- The part closes the open rear of a milled stainless vacuum body for good.
- Datum: port axis; +y runs to the body's mouth.
- Body rim: 74 mm wide outside, from y = -35 to y = 137, with 2 mm corners at the closed end. The rim is 3 mm wide, so the free span is 68 mm.
- A port spigot of 51.9 mm passes through on the datum axis and is welded from inside.
- The seam to the body can be reached only from outside.
- A sliding plate passes 2.1 mm from the inner face; sag under air pressure at most 0.2 mm.
- Load: 1 bar from outside. Baked at 150 °C.
- At the mouth, body and cover together enter a socket 30.2 mm high with 1.2 mm corners; the body alone is 27.5 mm high.
- Quantity: 400 a year.

A flat wall is enough, so this is laser-cut 304L sheet, a low-carbon grade for welding.

The thickness comes from the 68 mm span and the 2.7 mm that the socket leaves. At 2.5 mm, 1 bar bends it 0.02 mm if the weld clamps the edges, and 0.10 mm if they are free to tilt. Both are inside the 0.2 mm allowed. The bending stress with free edges is 0.75 x 0.1 x 68² / 2.5² = 55 MPa.

The outline follows the rim, so the seam can be welded right through from outside and ground flush. The long edges and the closed end are then rounded to 1 mm; the mouth edge stays square. The port hole is 52.1 mm, which leaves 0.1 mm all round the spigot for fitting before its weld.

CAD program (build123d, mm):

```python
"""Case cover. The rear wall, welded onto the case's rim and dressed flush."""

from build123d import *

SEAT_D = 52
CASE_W = 74
CASE_END = 35
CASE_R = 2
CASE_EDGE = 1
WALL = 2.5
FLANGE_Y = 135
SOCKET = 2
PLAY = 0.1
CASE_TOP = FLANGE_Y + SOCKET


def from_mouth(width, end, radius):
    """An outline from the case's mouth to a closed end with round corners."""
    with BuildSketch(mode=Mode.PRIVATE) as outline:
        with Locations((0, CASE_TOP)):
            Rectangle(width, CASE_TOP + end, align=(Align.CENTER, Align.MAX))
        fillet(outline.vertices().group_by(Axis.Y)[0], radius)
    return outline.sketch


outline = from_mouth(CASE_W, CASE_END, CASE_R)
with BuildPart() as cover:
    extrude(outline, WALL)
    fillet(cover.edges().group_by(Axis.Z)[-1].sort_by(Axis.Y)[:-1], CASE_EDGE)
    Hole((SEAT_D + PLAY) / 2)

result = cover.part
```
